- The plug-in end of a drone arm whose rotor turns clockwise. It is pushed in by hand, often muddy, and must come out again.
- Datum: the socket's end face, against which this part stops. Depths run into the socket, angles from the top, anticlockwise as one looks into the socket.
- Socket bores: 53 mm from 2 to 28 deep, 52 mm from 31 to 62 deep.
- Socket pins: 4 mm, 42 deep, at 0° and 150°, standing 3 mm into the bore.
- Collar: M62 × 1.5, 7.5 mm of thread just outside the face, then a plain 63 mm skirt 7.5 mm long. It must not shake loose.
- Arm tube: 65 mm outside, 1.2 mm wall, starts 17 mm outside the face. Its two 3.3 mm rivet holes are 10 mm from that end, at 0° and 180°.
- A connector disc, 47.8 mm by 3 mm with a tab at the top, sits inside, 36 to 39 deep.
- Load: 63 N upward at 504 mm. Rain must stay out.
- Yearly need: 180.

A long close fit would guide well but wedge when pushed in crooked. So this part touches at two places only: a narrow crown near the nose and a 12 mm land by the shoulder. Both are turned 0.08 mm under their bores, some of which the anodising takes up. Their centres are 44 mm apart, so the 32 N·m of full thrust becomes a couple of about 730 N.

Two keyways, 4.1 mm wide and 22 mm long, run from the nose at 0° and 150°. Their mouths are flared to find the pins. The upper one also takes the connector disc's tab, and a step in the 48 mm bore stops the disc.

An O-ring groove in the land keeps water out. A second groove beyond the thread holds a 2.5 mm cord, squeezed 0.5 mm by the collar's skirt as a brake.

The outer end is a 62.4 mm seat, 20 mm long, bonded into the tube and drilled for two rivets. It is turned from 6061-T6 bar.

The model, in CadQuery:

```python
"""Arm spigot CW. Z runs outward from the nose, so the socket's end face is at z = 56; X points to the top."""

import cadquery as cq

THICK = 3
TIP_D, FIT_D, FIT_PLAY = 52, 53, 0.08  # two greased sliding fits with 0.03 of play once hard anodised; the first is crowned, and cannot wedge
NOSE = 56
NOSE_D = 50.6
NOSE_BORE = 48
CROWN = (5, 6.6)
FIT_LEN = 12
THREAD_D = 62
THREAD_LEN = 7.5
DRAG_D = 59
DRAG_W = 4
ORING_D = 50.5
GROOVE_Z = 46
GROOVE_W = 2
KEYS = {"CCW": (0, 120), "CW": (0, 150)}  # degrees from the top: an arm goes in upright only, and only into a socket of its own hand
KEYWAY_W = 4.1
KEYWAY_LEN = 22
KEYWAY_FLARE = 0.8
PLUG_Z = 17
COLLAR_SKIRT = 7.5
DRAG_Z = NOSE + THREAD_LEN
SEAT_Z = DRAG_Z + COLLAR_SKIRT + 2
ROOT_D = 65
ROOT_WALL = 1.2
LAP = 20
LAP_PLAY = 0.2
BLIND_D, BLIND_GRIP = 3.3, 2.4  # two rivets clock and secure the bonded lap


def turned(profile):
    """A body of revolution about Z, from (diameter, z) corners."""
    return cq.Workplane("XZ").polyline([(d / 2, z) for d, z in profile]).close().revolve(360, (0, 0, 0), (0, 1, 0))


def spigot_profiles():
    """Outside and bore, as (diameter, z) from the nose."""
    tip, fit, seat, end = TIP_D - FIT_PLAY, FIT_D - FIT_PLAY, ROOT_D - 2 * ROOT_WALL - LAP_PLAY, SEAT_Z + LAP
    nose = [(NOSE_BORE + 1.2, 0), (TIP_D - 0.6, CROWN[0] / 2), (tip, CROWN[0]), (tip, CROWN[1]), (NOSE_D, CROWN[1] + 4), (NOSE_D, NOSE - FIT_LEN - 4), (fit, NOSE - FIT_LEN),
            (fit, GROOVE_Z), (ORING_D, GROOVE_Z), (ORING_D, GROOVE_Z + GROOVE_W), (fit, GROOVE_Z + GROOVE_W), (fit, NOSE)]
    neck = [(THREAD_D - 2, NOSE), (THREAD_D, NOSE + 1), (THREAD_D, DRAG_Z), (DRAG_D, DRAG_Z), (DRAG_D, DRAG_Z + DRAG_W), (THREAD_D, DRAG_Z + DRAG_W),
            (THREAD_D, SEAT_Z - 1.4), (ROOT_D, SEAT_Z - 1.4), (ROOT_D, SEAT_Z), (seat, SEAT_Z), (seat, end - 0.5), (seat - 1, end)]
    bore = [(NOSE_BORE, 0), (NOSE_BORE, PLUG_Z + THICK), (NOSE_BORE - 2, PLUG_Z + THICK), (NOSE_BORE - 2, KEYWAY_LEN + 1), (NOSE_BORE, KEYWAY_LEN + 2),
            (NOSE_BORE, NOSE + 2), (DRAG_D - 3, NOSE + 4), (DRAG_D - 3, DRAG_Z + DRAG_W + 1), (ROOT_D - 2 * BLIND_GRIP, SEAT_Z), (ROOT_D - 2 * BLIND_GRIP, end)]
    return nose + neck, bore


def spigot_rivets():
    return cq.Workplane("YZ", origin=(0, 0, SEAT_Z + LAP / 2)).circle(BLIND_D / 2).extrude(ROOT_D / 2, both=True)


hand = "CW"

outside, bore = spigot_profiles()
keyway = (
    cq.Workplane("YZ")
    .slot2D(2 * KEYWAY_LEN, KEYWAY_W, 90)
    .extrude(FIT_D)
    .union(cq.Workplane("YZ").polygon(4, KEYWAY_W + 2 * KEYWAY_FLARE).extrude(FIT_D))
)
part = turned(outside + bore[::-1])
for a in KEYS[hand]:
    part = part.cut(keyway.rotate((0, 0, 0), (0, 0, 1), a))
part = part.cut(spigot_rivets())

result = part
```
